This cover closes the electronics end of a robot joint beside a welding operator. Heights are from the point where the drive axis crosses the side port's axis; angles are from the port.

- The housing is a 116 mm barrel. Its 3 mm wide rim lies on a plane tilted 20°, which crosses the drive axis at 50 mm and is highest over the port.
- A foam seal on the rim needs a gap of 1.3 mm.
- Three pillars with M3 threads, 8 mm deep, end at 75.6 mm. They stand 49 mm from the axis, at 90°, 210° and 330°.
- Wires loop up to 84 mm near the middle.
- Spatter, dust and knocks come from outside; no sharp edges where a hand may land.
- Technicians remove it for service.
- 900 a year.

At 900 a year a simple two-part mould pays its way, and flame-retardant PC-ABS takes knocks near spatter. The wall is 2.5 mm. The outside narrows from 58.4 mm radius at the rim to 55 mm at the top, which gives draft. The seal's gap is set off square to the tilted plane, which moves the rim's middle 0.4 mm away from the port: the rim stands 0.8 mm proud of the barrel at the back, 0.4 mm at the sides, and is flush over the port. The crown peaks at 87.9 mm, leaving about 85 mm inside for the wires, and an 8 mm radius rounds the top edge. Left sharp, the rim's outer edge and the mouths of the screw wells would meet a hand that lands there, so both have a 0.5 mm radius. At the rim it leaves the seal about 2 mm of flat, and the mould parts along it.

Three bosses stop on the pillars, so the pillars and not the screw torque set the seal's 1.3 mm gap. Each boss has a 2 mm floor under the screw head; an M3 x 8 screw then reaches 6 mm into the thread. The wells widen from 6.2 to 6.6 mm so that they leave the mould, and they sink the 5.5 mm heads. The bosses run into the side wall, which braces them.

The model, in build123d:

```python
"""Large cap."""

import functools
import math
from types import SimpleNamespace
from build123d import *

FREE = 0.2
CLEAR = {3: 3.4, 4: 4.5, 5: 5.5, 6: 6.6, 8: 9}
CAP_SLANT, CAP_PROUD, CAP_TAPER, CAP_CROWN = 20, 0.4, 3, 3
CAP_FLOOR, CAP_WELL, CAP_BOSS = 2, 6.6, 10.4
CAP_ROUND = 0.5  # radius of the rim's outer edge and of the wells' mouths
GASKET_GAP = 1.3
RIM = 3
BAND_STRETCH, BAND_SQUEEZE = 0.022, 0.5  # a seal band's bore is so much under its seat; its end presses so far on the slide ring
END_ROOM = 1.5
PILLAR_ANGLES = (60, 180, 300)
UPPER_PILLAR = 12
REAR_PLATE = 5.5
REAR_LIP = 1.5
PRELOAD_SPRING = 1
LEG = 8
LEG_CORNER = 5
DECK_GAP = 3
BEARING_LIP = 1.5
LOCK_RING = 4.5
SHAFT_NUT = 3
LOCK_RELIEF = 1.5
HUB_LENGTH = 5
RING_HUB = 8
MAGNET = 1
READ_CHIP = 0.9
AIR_GAP = 0.4
READ_GAP = READ_CHIP + AIR_GAP
BOARD = 1.6
WIRE_PLATE = 1.5
RUBBER_LIP = 1.5
NECK = (9, 3.5)


def joint_sizes(**given):
    """A module lies along z, its cap up and its output down; its side port leaves along +x at z = 0. Adds the heights of the stack."""
    s = SimpleNamespace(**given)
    s.rebate = s.port - 2 * s.band
    s.band_bore, s.band_end = round(s.rebate * (1 - BAND_STRETCH), 1), s.gap - s.slide_ring + BAND_SQUEEZE
    s.reach = s.port_face + s.gap + s.nose  # from this axis to the middle of the module on its port
    s.spigot = s.band_seat - 0.5
    s.gear_back = s.gear_length - s.nose
    s.seat = s.gear_back + s.front_plate
    s.ring_top = s.seat + s.ring
    s.seal_start = s.seat - 0.5
    s.front_shoulder = s.seal_start - BEARING_LIP
    s.front_bearing = s.front_shoulder - s.bearing[2]
    s.boss_end, s.lock_thread = s.front_bearing - LOCK_RING, s.bearing[1] + 2
    s.lock_thread_end = s.front_bearing + 0.5 - LOCK_RELIEF
    s.cam_start = s.pilot + END_ROOM - s.nose
    s.cam_end, s.nut_start = s.cam_start + s.cam, s.cam_start - 0.5
    s.hub_start, s.nut = s.nut_start + SHAFT_NUT, s.cam_hub + 2
    s.nut_thread_end = s.hub_start + 0.5
    s.pocket = s.pilot - s.nose - s.inner_seal[2]
    s.shaft_start = s.pocket + 0.5
    s.stator_start = s.stator_top - s.stator[2]
    s.rotor_start = s.stator_top - (s.stator[2] + s.rotor[1]) / 2
    s.plate_start, s.plate_top = s.stator_top + 0.5, s.deck + REAR_PLATE
    s.rear_bearing = s.plate_top - REAR_LIP - PRELOAD_SPRING - s.bearing[2]
    s.brake_top = s.plate_top + s.brake[1]
    s.encoder_start = s.brake_top + 0.5
    s.shaft_end = s.encoder_start + HUB_LENGTH
    s.tube_bearing_at = s.shaft_end + 0.5
    s.encoder_top = s.tube_bearing_at + s.tube_bearing[2] + FREE
    s.board = s.encoder_top + MAGNET + READ_GAP
    s.carrier_deck, s.output_ring_at = s.board - DECK_GAP, s.board + BOARD + READ_GAP
    s.wire_plate = s.board + BOARD + UPPER_PILLAR
    s.pillar_top = s.wire_plate + WIRE_PLATE + UPPER_PILLAR
    s.tube_top = s.output_ring_at + RING_HUB
    s.tube_seat, s.ring_seat = s.tube_bearing[0], s.tube_bearing[0] - 0.5
    s.upper_neck, s.lower_neck = s.wire_plate + WIRE_PLATE + RUBBER_LIP + NECK[1], -s.nose - s.floor - RUBBER_LIP - NECK[1]
    s.board_d = s.barrel - 2 * RIM - s.board_play
    s.carrier_bore = s.board_d - 2 * LEG
    s.carrier_disc = s.carrier_bore - 2 * LEG_CORNER + 1
    return s


LARGE = joint_sizes(
    name="Large", barrel=116, port=114, wall=4, blend=8, nose=66, port_face=74, cut=50, cap_top=88, cap_edge=8, cap_wall=2.5,
    pillar_circle=98, clock=30,
    band=1.5, band_seat=12, gap=4, slide_ring=1.5, socket=102, screw=4, radial_screws=10, radial_length=12,  # coupling
    gear=110, gear_length=34, gear_ring=22, race=85, roller=4, spline=63, flex_wall=0.7, cam=13, cam_hub=28, oldham=38, register=92,  # size 25 gear unit
    gear_circle=102, output_circle=77, gear_screws=12, output_screws=16, gear_screw_length=35, output_screw_length=16, gear_start=15,
    floor=7, cup=86, pilot=4.5, o_ring=(60, 1.5), output_seal=6, front_plate=5, front_boss=48, ring=12, sleeve=89, lug=9,
    stator=(80, 52, 34), stator_top=8, rotor=(51, 25), deck=12.5, plate_pilot=76, bearing=(25, 37, 7), seal=(28, 37, 4), inner_seal=(22, 28, 4),
    washer=(36.4, 29.2, 0.5), waves=4, washer_free=1.9, preload=200,
    shaft_bore=19, nut_thread=24, rotor_seat=28, hub_seat=24.5, flat=11.5, tube=(18, 14), tube_bearing=(17, 23, 4),
    brake=(68, 18), brake_circle=59, brake_screw_length=25, encoder_hub=33, encoder=(34.5, 20), pole=1.5, carrier_hole=44,
    board_play=4, plate_hub=42, carrier_screw_length=30, harness_notch=(20, 41), notch=(16, 42),
    bend=9, lead=2.4, lead_circle=72,
    plugs=dict(port=(30, 18), tube=(30, -18), port_power=(44, 41), tube_power=(44, -41), motor=(43, 145), brake=(44, 97)))  # radius and angle on the board
SMALL = joint_sizes(
    name="Small", barrel=78, port=76, wall=4, blend=7, nose=47, port_face=52, cut=36, cap_top=74, cap_edge=5, cap_wall=2.2,
    pillar_circle=62, clock=0,
    band=1, band_seat=9, gap=3, slide_ring=1, socket=66, screw=3, radial_screws=8, radial_length=10,  # coupling
    gear=70, gear_length=23.5, gear_ring=15, race=52, roller=3, spline=36, flex_wall=0.5, cam=7, cam_hub=19, oldham=27, register=57,  # size 14 gear unit
    gear_circle=64, output_circle=44, gear_screws=8, output_screws=8, gear_screw_length=25, output_screw_length=10, gear_start=0,
    floor=5, cup=53, pilot=3.5, o_ring=(34, 1), output_seal=4, front_plate=4, front_boss=32, ring=9, sleeve=57, lug=8,
    stator=(50, 30, 20), stator_top=2, rotor=(29, 12), deck=5, plate_pilot=47, bearing=(17, 26, 5), seal=(20, 26, 4), inner_seal=(15, 21, 3),
    washer=(25.4, 20.6, 0.5), waves=3, washer_free=1.7, preload=90,
    shaft_bore=13, nut_thread=16, rotor_seat=20, hub_seat=16.5, flat=7.7, tube=(12.5, 9), tube_bearing=(12, 18, 4),
    brake=(44, 14), brake_circle=37, brake_screw_length=20, encoder_hub=25, encoder=(29, 15.4), pole=1.28, carrier_hole=33,
    board_play=2, plate_hub=36, carrier_screw_length=25, harness_notch=(12, 25), notch=(11, 27.5),
    bend=7.5, lead=1.4, lead_circle=45,
    plugs=dict(port=(25.5, 33), tube=(25.5, -33), motor=(28.2, 149), brake=(28, 91)))  # radius and angle on the board


def polar(radius, angle):
    return radius * math.cos(math.radians(angle)), radius * math.sin(math.radians(angle))


def chamfered(outline):
    """A lathe outline of (diameter, z) or (diameter, z, chamfer) corners as plain (diameter, z) points."""
    points = []
    for k, (d, z, *size) in enumerate(outline):
        for other in (outline[k - 1], outline[(k + 1) % len(outline)]) if size else ():
            share = size[0] / math.hypot((other[0] - d) / 2, other[1] - z)
            points.append((d + (other[0] - d) * share, z + (other[1] - z) * share))
        if not size:
            points.append((d, z))
    return points


def half_section(outline):
    """The sketch that revolves about z into a turned piece."""
    return Plane.XZ * Face(Wire.make_polygon([(d / 2, z) for d, z in chamfered(outline)]))


def slant(s, lift=0):
    """The plane on which the cap sits: low at the back, high over the port."""
    return Plane((0, 0, s.cut), x_dir=(1, 0, 0)).rotated((0, -CAP_SLANT, 0)).offset(lift)


def pillar_points(s, clock=0):
    return [polar(s.pillar_circle / 2, clock + angle) for angle in PILLAR_ANGLES]


@functools.cache
def cap_form(name, wall=0):
    """The cap's outside; with a wall, the room in it, which runs on past the rim."""
    s = SIZES[name]
    rim, top = s.barrel / 2 + CAP_PROUD - wall, s.barrel / 2 - CAP_TAPER - wall
    dome = (s.barrel / 2 - CAP_TAPER) ** 2 / (2 * CAP_CROWN)
    with BuildPart() as part:
        with BuildSketch(slant(s, GASKET_GAP - wall / 10)):
            Ellipse(rim / math.cos(math.radians(CAP_SLANT)), rim)
        with BuildSketch(Plane.XY.offset(s.cap_top - wall)):
            Circle(top)
        loft()
        with Locations((0, 0, s.cap_top - dome - 0.1)):
            Sphere(dome - wall, rotation=(90, 0, 0), mode=Mode.INTERSECT)
        fillet(part.faces().filter_by(GeomType.SPHERE).edges(), s.cap_edge - wall)
    return part.part


def cap_room(s):
    """The room in the cap, less the three bosses that stand on the pillars."""
    with BuildPart() as part:
        add(cap_form(s.name, s.cap_wall))
        with BuildSketch(Plane.XY.offset(s.pillar_top)):
            with PolarLocations(s.pillar_circle / 2, 3, s.clock + PILLAR_ANGLES[0]):
                Circle(CAP_BOSS / 2)
                Rectangle(CAP_BOSS, CAP_BOSS - 3, align=(Align.MIN, Align.CENTER))
        extrude(amount=s.cap_top - s.pillar_top, taper=-1, mode=Mode.SUBTRACT)
    return part.part


def cap_wells(s):
    """The screws' wells and holes, with their draft."""
    seat = s.pillar_top + CAP_FLOOR
    well = [(0, s.pillar_top), (CLEAR[3], s.pillar_top), (CLEAR[3] + 0.1, seat), (CAP_WELL - 0.4, seat), (CAP_WELL, s.cap_top), (0, s.cap_top)]
    # Each well's seam faces the drive axis, clear of the top edge's radius, so that its mouth can be rounded
    return [Pos(x, y) * Rot(0, 0, math.degrees(math.atan2(-y, -x))) * Solid.revolve(half_section(well), 360, Axis.Z) for x, y in pillar_points(s, s.clock)]


SIZES = {s.name: s for s in (LARGE, SMALL)}
s = LARGE

with BuildPart() as part:
    add(cap_form(s.name))
    add(cap_room(s), mode=Mode.SUBTRACT)
    add(cap_wells(s), mode=Mode.SUBTRACT)
    # A hand may land on the rim's outer edge and on the wells' mouths
    fillet(part.faces().filter_by(GeomType.PLANE).sort_by(Axis.Z)[0].outer_wire().edges(), CAP_ROUND)
    mouths = part.faces().filter_by(GeomType.CONE).edges().filter_by(lambda e: e.geom_type != GeomType.LINE and e.center().Z > s.pillar_top + CAP_FLOOR + 1)
    fillet(mouths, CAP_ROUND)

result = part.part
```
